Inside a marker gripper, an M4 stainless lead screw moves a block that rocks two levers at once. Please design the block.

Datum: the screw's axis, and the levers' height when the gripper is shut, z = 0. Each lever reaches in from the side with a round toe, 7 mm in diameter and 12.8 mm thick. Its centre moves between x = 9 and 9.95 mm on either side of the axis as the block travels 9.7 mm along +z. To grip, the block pulls the toes toward -z, with up to 240 N in all. Opening pushes them the other way with less.

The block runs in a way 24 mm wide in x, flat for 8.8 mm either side of the centre in y, but the levers come in through a gap that takes the middle 13 mm out of both side walls. The floor is at z = -7.1. A stop plate at z = 17.9 must end the travel. The screw turns at up to 686 rpm, for about a second at a time, with a little grease. 150 a year.

Phosphor bronze runs well on a stainless screw, so the thread can be tapped straight into the block, with no separate nut. It is 14.5 mm high, about 20 turns of thread, and 240 N gives only 2.7 MPa on the flanks.

A width of 23.92 mm leaves 0.04 mm a side in the way, which stops rotation and takes side pushes off the screw. The 17 mm depth covers the toes, reaches 2 mm past the levers' gap at each end to bear on the walls, and stays on the flat part of the way.

Two side slots, 7.08 mm high, hold the toes with 0.08 mm of play. The core between them is 10 mm wide and stays 0.5 mm clear of the toes at mid-stroke. The arm above the slot does the gripping, so it is 4.6 mm thick: 120 N at 5 mm from the core gives about 10 MPa. The lower arm only opens, and is 2.8 mm. Radii of 2.5 mm ease the slots' inner corners.

The top face meets the stop after 9.7 mm. All of it is milled from bar.

CAD program (build123d, mm):

```python
"""Drive block."""

import math
from dataclasses import dataclass
from functools import cache
from build123d import *

PITCH = {1.6: 0.35, 2.5: 0.45, 3: 0.5, 4: 0.7, 5: 0.8, 6: 1, 10: 1.5}
PALM_Z = (12, 22, 43, 60)  # heights on the gripper's body, from its mounting face; the stop plate lies on the last
LEAD_SCREW = 4
LINK_SWING = 44
DRIVE_PIVOT = (22, 47)
TOE_L = 13
TOE_D = 7
BLOCK, BLOCK_CORE = (23.92, 17, 14.5), 10


def polar(r, angle):
    return r * math.cos(math.radians(angle)), r * math.sin(math.radians(angle))


TOE_END = polar(TOE_L, 180 + LINK_SWING / 2)
BLOCK_Z, BLOCK_TRAVEL = DRIVE_PIVOT[1] + TOE_END[1], round(-2 * TOE_END[1], 1)
BLOCK_TOP = PALM_Z[-1] - BLOCK_TRAVEL - BLOCK_Z
ON_Z = (Align.CENTER, Align.CENTER, Align.MIN)


def outline(*corners):
    """A face in xy through (x, y) or (x, y, edge): a chamfer, or a radius if edge is negative."""
    points, bends = [Vector(*c[:2]) for c in corners], []
    for k, corner in enumerate(corners):
        at, edge = points[k], corner[2] if len(corner) > 2 else 0
        back, on = (points[k - 1] - at).normalized(), (points[(k + 1) % len(points)] - at).normalized()
        if edge >= 0:
            bends.append([at + back * edge, at + on * edge] if edge else [at])
            continue
        half = math.acos(back.dot(on)) / 2
        reach = -edge / math.tan(half)
        bends.append([at + back * reach, at + (back + on).normalized() * (edge - edge / math.sin(half)), at + on * reach])
    edges = []
    for bend, following in zip(bends, bends[1:] + bends[:1]):
        if len(bend) > 1:
            edges.append(Edge.make_line(*bend) if len(bend) == 2 else Edge.make_three_point_arc(*bend))
        if (following[0] - bend[-1]).length > 1e-6:
            edges.append(Edge.make_line(bend[-1], following[0]))
    return Face(Wire(edges))


def half_section(*corners):
    """The same through (r, z), to revolve about z."""
    return Plane.XZ * outline(*corners)


@dataclass(eq=False)
class Holes:
    """Like holes. Each place is a mouth, with z pointing out of it."""

    at: list
    d: float
    depth: float
    kind: str = "drill"  # or "tap", "ream"
    blind: bool = False
    counterbore: tuple = ()
    countersink: float = 0

    pitch = property(lambda h: PITCH.get(h.d, 0))
    drill = property(lambda h: round({"drill": h.d, "tap": h.d - h.pitch, "ream": round(h.d, 1) - (0.1 if h.blind else 0.2)}[h.kind], 2))
    run_out = property(lambda h: {"drill": 0, "tap": 2 * h.pitch, "ream": 1}[h.kind])
    finish_depth = property(lambda h: h.depth if h.blind else h.depth + h.run_out + 0.3)
    drill_depth = property(lambda h: h.finish_depth + h.run_out)
    tip_depth = property(lambda h: h.drill_depth + 0.3 * h.drill)

    def section(self):
        r = self.d / 2
        mouth = [(r, 0)]
        if self.counterbore:
            mouth = [(self.counterbore[0] / 2, 0), (self.counterbore[0] / 2, -self.counterbore[1]), (r, -self.counterbore[1])]
        if self.countersink:
            mouth = [(self.countersink / 2, 0), (r, r - self.countersink / 2)]
        floor = [(0, -self.depth)]
        if self.blind:
            floor = [(self.drill / 2, -self.depth), (self.drill / 2, -self.drill_depth)] * (self.kind != "drill") + [(0, -self.tip_depth)]
        return half_section((0, 0.05), (mouth[0][0] + (0.05 if self.countersink else 0), 0.05), *mouth[1:], (r, -self.depth), *floor)


def cut_holes(groups):
    """Takes the holes out of the part that is being built."""
    for holes in groups:
        cutter = Solid.revolve(holes.section(), 360, Axis.Z)
        with Locations(*holes.at):
            add(cutter, mode=Mode.SUBTRACT)


def drive_block_holes():
    return [Holes([Pos(0, 0, BLOCK_TOP)], LEAD_SCREW, BLOCK[2], "tap")]


BLOCK_SLOT = TOE_D + 0.08


@cache
def make_drive_block():
    with BuildPart() as block:
        with Locations((0, 0, BLOCK_TOP - BLOCK[2])):
            Box(*BLOCK, align=ON_Z)
        with GridLocations(BLOCK_CORE + BLOCK[0], 0, 2, 1):
            Box(BLOCK[0], BLOCK[1], BLOCK_SLOT, mode=Mode.SUBTRACT)
        fillet(block.edges().filter_by(Axis.Y).filter_by_position(Axis.X, -BLOCK_CORE / 2, BLOCK_CORE / 2), 2.5)
        cut_holes(drive_block_holes())
    return block.part


result = make_drive_block()
```
